Seven times in each toy car, something on a cross axle has to be kept in its place along that axle: a swivel pin that would drop through its beams, a shaft that would wander through its uprights, and a gap in a row of pieces. The axle measures 4.74 mm over its tips, with 1.8 mm arms. The part takes up one 8 mm pitch. It often rubs on a beam whose 4.9 mm hole has a 6 mm counterbore, and mustn't sink into it. A child pushes it on and pulls it off with the fingers. At 100,000 cars that makes 700,000 a year.

A stop that must not enter a 6 mm counterbore needs an end face wider than that. This sleeve is about 7 mm across at its foot and 7.6 mm at its lip, and even in the flutes its edge stays outside the counterbore.

It is 7.8 mm long, so it fits one pitch with 0.1 mm to spare at each end. The cross hole narrows to 4.68 mm in the middle and holds on the axle by friction alone.

Four flutes, 0.35 mm deep, help wet or small fingers. They lie between the arms of the cross; over the arms the wall keeps more than 1.1 mm. The sleeve is moulded standing in ABS. The tool parts at the 0.8 mm lip, so the seam lies on an edge and not along the body, and two cores form the hole.

CAD program (CadQuery, mm):

```python
"""Sleeve. Fluted, with a lip at its upper end."""

from math import radians, tan
import cadquery as cq

PITCH = 8
PLAY = 0.1  # each piece stays this far inside its cell of the grid
BEAM_W = 7.4
DRAFT, BORE_DRAFT = 1, 0.6
SOCKET_D, SOCKET_ARM = 4.68, 1.84  # grips the tips of the cross
ARM_D = 7
FLUTE_R = 2.2
FLUTE_H = 0.35
CELL_H = PITCH / 2 - PLAY


def lean(height, angle=DRAFT):
    return height * tan(radians(angle))


def cross(across, arm):
    return (
        cq.Sketch()
        .rect(across + 1, arm)
        .rect(arm, across + 1)
        .clean()
        .vertices(cq.selectors.BoxSelector((-arm, -arm, -1), (arm, arm, 1)))
        .fillet(0.4)
        .reset()
        .circle(across / 2, mode="i")
        .clean()
    )


def axle_hole(half=PITCH / 2):
    """Along z: tightest at z = 0, and opening toward its mouths."""
    wider = 2 * lean(half, BORE_DRAFT)
    mouth, waist = cross(SOCKET_D + wider, SOCKET_ARM + wider), cross(SOCKET_D, SOCKET_ARM)
    return (
        cq.Workplane("XY")
        .placeSketch(
            mouth.moved(cq.Location(cq.Vector(0, 0, -half))),
            waist,
            mouth.moved(cq.Location(cq.Vector(0, 0, half))),
        )
        .loft(ruled=True)
    )


def fluted(r, inset=0):
    """A disc with four shallow grooves round it, between the arms of its cross hole."""
    return (
        cq.Sketch()
        .circle(r - inset)
        .parray(r - FLUTE_H + FLUTE_R, 45, 360, 4)
        .circle(FLUTE_R + inset, mode="s")
        .reset()
        .clean()
    )


LIP_Z = CELL_H - 0.4  # the middle of a sleeve's lip

r, under = ARM_D / 2 + lean(CELL_H), 2 * LIP_Z - CELL_H

body = (
    cq.Workplane("XY")
    .placeSketch(
        fluted(r, lean(under + CELL_H, BORE_DRAFT)).moved(cq.Location(cq.Vector(0, 0, -CELL_H))),
        fluted(r).moved(cq.Location(cq.Vector(0, 0, under))),
    )
    .loft(ruled=True)
)
lip = cq.Workplane("XY", origin=(0, 0, under)).circle(BEAM_W / 2 + PLAY).extrude(CELL_H - under)

result = body.union(lip).cut(axle_hole())
```
